Where the lead leaves a small servo, it needs protection from the case's edge, and grit has to be kept out. Take the case's outer end face as zero.

The lead is flat: three wires side by side, 1.1 mm each, so 3.3 x 1.1 mm. It passes through a notch 5.6 mm wide and 2.6 mm high, which two case parts close from above and below when they are screwed together. The wall there is 1.3 mm thick in the upper part; in the lower it is 1.5 mm at the joint and, as its outside leans in, 1.3 mm at the notch's floor. Just inside it, a pocket 7 mm wide is free.

The lead gets bent in all directions while the servo is installed. The plug is already on the wires, but their other ends are still bare when this part goes on. We make 100,000 servos a year.

Sealing round both the lead and the notch calls for something soft that the case can squeeze. This is a moulded nitrile rubber part, which also stands grease.

The neck is 1.5 mm long and 0.15 mm too large on every side, so closing the case presses it tight. With the lead in its slot, the 0.95 mm of rubber above and below it is left 0.75 mm, a squeeze of 21%. The slot is 3.2 x 1.0 mm, 0.1 mm smaller than the lead each way, and grips it. The bare wire ends are threaded through before soldering, so the slot needs no slit.

Flanges 0.8 mm thick stand 0.6 mm proud of the notch on both sides of the wall and keep the grommet from being pulled out or pushed in. The inner one is 6.8 mm wide and fits the pocket. Outside, a tapered boot, 3.5 mm long, spreads the lead's bend away from the case's edge.

CAD program (build123d, mm):

```python
"""Grommet. The origin lies in the case's end face; the lead leaves toward +Y."""

from build123d import *

COVER_WALL = 1.5
WIRE_D = 1.1
GROMMET_W, GROMMET_H, FLANGE_RIM, FLANGE_T, BOOT_L, BOOT_TAPER = 5.6, 2.6, 0.6, 0.8, 3.5, 2.0
GROMMET_SQUEEZE = 0.15
GROMMET_GRIP = 0.1
GROMMET_NECK = COVER_WALL

flange_w, flange_h = GROMMET_W + 2 * FLANGE_RIM, GROMMET_H + 2 * FLANGE_RIM
with BuildPart() as grommet:
    with BuildSketch(Plane.XZ):
        Rectangle(GROMMET_W + 2 * GROMMET_SQUEEZE, GROMMET_H + 2 * GROMMET_SQUEEZE)
    extrude(amount=GROMMET_NECK)
    with BuildSketch(Plane.XZ.offset(GROMMET_NECK), Plane.XZ.offset(-FLANGE_T)):
        RectangleRounded(flange_w, flange_h, 0.5)
    extrude(amount=FLANGE_T)
    with BuildSketch(Plane.XZ.offset(-FLANGE_T)):
        RectangleRounded(GROMMET_W + 0.2, GROMMET_H + 0.2, 0.6)
    extrude(amount=-BOOT_L, taper=BOOT_TAPER)
    with BuildSketch(Plane.XZ):
        SlotOverall(3 * WIRE_D - GROMMET_GRIP, WIRE_D - GROMMET_GRIP)
    extrude(amount=2 * BOOT_L, both=True, mode=Mode.SUBTRACT)

result = grommet.part
```
